A pulse coil tries to burst at every shot, and this part holds it. It surrounds one half of the coil, from the mid-plane z = 0 to the end face at z = 32; a second one covers the other half. Resin fills the space inside it and passes on 5.5 MPa of outward pressure.

Coil and leads reach a radius of 67.1 mm. Clamp bolts outside leave room up to a radius of 88 mm, but behind the coil a flat panel stands only 81 mm from the axis. Two insulated busbars leave at the front, within x = ±31 and z = ±3. Flat probe leads leave on the right, within y = ±9 and z = ±1.8. All of these are already attached when the part goes on along the axis.

Air must be able to escape while the resin is poured. The part sits in a pulsed field of several tesla and must not conduct. Temperature: up to 100 °C. Eighty a year.

Hoop tension in a pulsed field calls for a strong insulator with its fibres running round the ring. Filament-wound glass-epoxy tube gives that. I saw it to length and mill the end and its notches.

The bore is 142 mm, which clears the leads by 3.9 mm. The outside is 156 mm, well within the bolts and 3 mm clear of the panel behind, and the length is 32 mm.

The leads are already in place, so closed holes would not go over them. Instead the mid-plane end has open notches 5 mm deep. The front one is 66 mm wide and leaves 2 mm beside and above the insulated busbars. Notches 24 mm wide are cut on both sides in one pass: one lets the probes out, and the other is a further way out for air.

The notches leave 27 mm of the length to carry the load. Mean hoop stress there is 5.5 x 71/7 x 32/27 = 66 MPa. The square corners raise it locally, so a pulse test should confirm them.

CAD program (CadQuery, mm):

```python
"""Casing ring. One goes on from each end and takes the hoop load of one spiral; their notches let the busbars and probes out, and the air."""

import cadquery as cq

SPIRAL_L = 30
SEPARATOR_T = 4
CASING_BORE, CASING_D, WINDOW_W, WINDOW_H, PROBE_WINDOW = 142, 156, 66, 10, 24
COIL_L = 2 * SPIRAL_L + SEPARATOR_T

busbar_window = cq.Workplane("XY", origin=(0, -CASING_D / 2, 0)).box(WINDOW_W, CASING_D, WINDOW_H)
probe_windows = cq.Workplane("XY").box(2 * CASING_D, PROBE_WINDOW, WINDOW_H)

ring = (
    cq.Workplane("XY")
    .circle(CASING_D / 2)
    .circle(CASING_BORE / 2)
    .extrude(COIL_L / 2)
    .cut(busbar_window)
    .cut(probe_windows)
)

result = ring
```
